A sprung plastic lid on an outdoor socket turns on this pin. Measure x along the hinge axis from the middle of the lid.

The pin crosses two plastic ears, x 13 to 18.2 on each side. The ear at +x is bored 4.12 mm, and 7.1 mm from x 16.6 outward. The other is bored 4.1 mm and widens from x −15.6. Between them turn the lid's two cheeks, bored 4.24 mm, from 10.7 to 12.6 either side. A spring coil of 7.1 mm inside diameter lies between the cheeks.

The pin must stay put while the lid turns, go in from one side, and not stand out of the ears. When someone forces the lid against its stop, the cheeks together load the pin with 690 N. Rain and road salt reach it. We use 60,000 a year.

Each cheek brings 345 N, about 3.2 mm from the middle of the pin's bearing in the ear. On a 4 mm shank that bends at 345 x 3.2 / 6.28 = 176 MPa, within soft 304 stainless. A 3 mm shank would see over 400 MPa. Stainless also suits the wet.

At 60,000 a year the pin is cold headed from wire, which wastes no bar on the head. The head is 6.8 mm across and 1.6 mm high, so it ends flush in its recess. It has a 1 mm slot.

Under the head a 3 mm knurled length, 4.2 mm across, bites into the 4.12 mm bore and holds the pin still. The rest stays plain, so it slides through lid and far ear. The shank is 34.5 mm long and ends 0.3 mm inside the far ear's face; its tip is tapered to find the holes.

The part in CadQuery (millimetres):

```python
"""Hinge pin. z = 0 is the underside of the head, at x 16.6 on the hinge axis, and +z points along +x.
The knurl under the head is drawn plain."""

import cadquery as cq

hinge_d, hinge_l, hinge_head_d, hinge_head_h, hinge_slot, hinge_knurl = 4, 34.5, 6.8, 1.6, 1, 3

hinge_outline = [(0, -hinge_l), (hinge_d / 2 - 0.8, -hinge_l), (hinge_d / 2, 1.5 - hinge_l), (hinge_d / 2, -hinge_knurl - 0.3),
                 (hinge_d / 2 + 0.1, -hinge_knurl), (hinge_d / 2 + 0.1, 0), (hinge_head_d / 2, 0),
                 (hinge_head_d / 2, hinge_head_h - 0.3), (hinge_head_d / 2 - 0.3, hinge_head_h), (0, hinge_head_h)]

pin = cq.Workplane("XZ").polyline(hinge_outline).close().revolve(360, (0, 0), (0, 1))
slot = cq.Workplane("XY", origin=(0, 0, hinge_head_h)).box(2 * hinge_head_d, hinge_slot, hinge_head_h)

result = pin.cut(slot)
```
